This plate closes the underside of a small quadcopter's frame. Measure from the frame's centre, x forward and y left, in mm.

Four arms, 12 wide, lie on it along 45° axes that start at (±8, 0), with a spacer between them. M3 screws come up through it at (±17.2, ±9.2), (±26, ±18) and (±22.5, 0). Two 3 mm dowels from the spacer enter it at (0, ±9.5). A battery bay hangs from it on M2.5 screws at (±9, ±23.8), driven from above.

The battery tray slides past 2.9 below the arms' underside, and nothing may touch it. The bay's recess for the plate is 62 × 54.4, but only 45.8 wide beyond x ±18. At full thrust each arm's inner end presses down with about 50 N. It works outdoors in damp air. We need 200 a year.

Plate and screw heads must share the 2.9 mm between arms and tray. I make the plate 2.5 mm thick and countersink all ten M3 holes from below. The countersinks are 1.7 mm deep, the heads lie flush, and the tray keeps 0.4 mm.

6061-T6 aluminium carries the 50 N from each arm easily and anodises against damp. At 200 a year the outline is routed from plate, which needs no punch.

An ear surrounds each outer screw, reaching 4.5 mm past its centre. The sides widen to 53.6 mm only where the bay's screws need metal. The dowel holes are 3.1 mm, so the plate drops on freely and is still located. There is a 10 mm hole at the centre.

CAD program (CadQuery, mm):

```python
"""Lower plate. Drawn upside down. Fitted with its countersinks down: that face, with the screws' heads flush in it, is the battery bay's roof."""

import math
import cadquery as cq

ROOT_X = 8  # the arms' axes run at 45 degrees from (+-ROOT_X, 0): a slightly stretched X
ROOT_SCREW_AT = 13
PLATE_T = 2.5
PLATE_EAR = 4.5
PLATE_NOSE = 28
PLATE_BLEND = 3
POST_X = 26
POST_Y = 18
KEY_BORE = 10
KEY_SCREW_X = 22.5
KEY_PIN_Y = 9.5
PIN_D = 3
PIN_PLAY = 0.1
M25_CLEAR = 2.9
M3_SUNK, SUNK_HEAD = 3.4, {2: 4.48, 3: 6.72}  # hole under a countersink; heads to ISO 10642
CORNERS = [(1, 1), (1, -1), (-1, -1), (-1, 1)]  # front left, front right, rear right, rear left
ROOT_HOLES = [(sx * (ROOT_X + ROOT_SCREW_AT / math.sqrt(2)), sy * ROOT_SCREW_AT / math.sqrt(2)) for sx, sy in CORNERS]
POSTS = [(sx * POST_X, sy * POST_Y) for sx, sy in CORNERS]
KEY_SCREWS, KEY_PINS = [(KEY_SCREW_X, 0), (-KEY_SCREW_X, 0)], [(0, KEY_PIN_Y), (0, -KEY_PIN_Y)]
BAY_SCREWS = [(sx * 9, sy * 23.8) for sx, sy in CORNERS]


def both_sides(half):
    """A closed outline from its left half, which runs from front to rear."""
    return half + [(x, -y) for x, y in reversed(half)]


def four_quarters(quarter):
    """A closed outline from its front left quarter, which runs from the front to the side."""
    return both_sides(quarter + [(-x, y) for x, y in reversed(quarter)])


def clamp_outline(side):
    """Outline of a clamp plate: an ear round each outer screw, and between them the given side."""
    ear = PLATE_EAR * math.tan(math.radians(22.5))
    points = four_quarters([(PLATE_NOSE, POST_Y - 7), (POST_X + PLATE_EAR, POST_Y - PLATE_EAR), (POST_X + PLATE_EAR, POST_Y + ear),
                            (POST_X + ear, POST_Y + PLATE_EAR), (POST_X - ear, POST_Y + PLATE_EAR), *side])
    return cq.Sketch().polygon([*points, points[0]]).vertices().fillet(PLATE_BLEND)


x, y = BAY_SCREWS[0]
result = (
    cq.Workplane("XY")
    .placeSketch(clamp_outline([(x + 7, POST_Y + 2), (x + 3, y + 3)]))
    .extrude(PLATE_T)
    .faces(">Z")
    .workplane(origin=(0, 0, PLATE_T))
    .pushPoints(ROOT_HOLES + POSTS + KEY_SCREWS)
    .cskHole(M3_SUNK, SUNK_HEAD[3], 90)
    .pushPoints(KEY_PINS)
    .hole(PIN_D + PIN_PLAY)
    .pushPoints(BAY_SCREWS)
    .hole(M25_CLEAR)
    .pushPoints([(0, 0)])
    .hole(KEY_BORE)
)
```
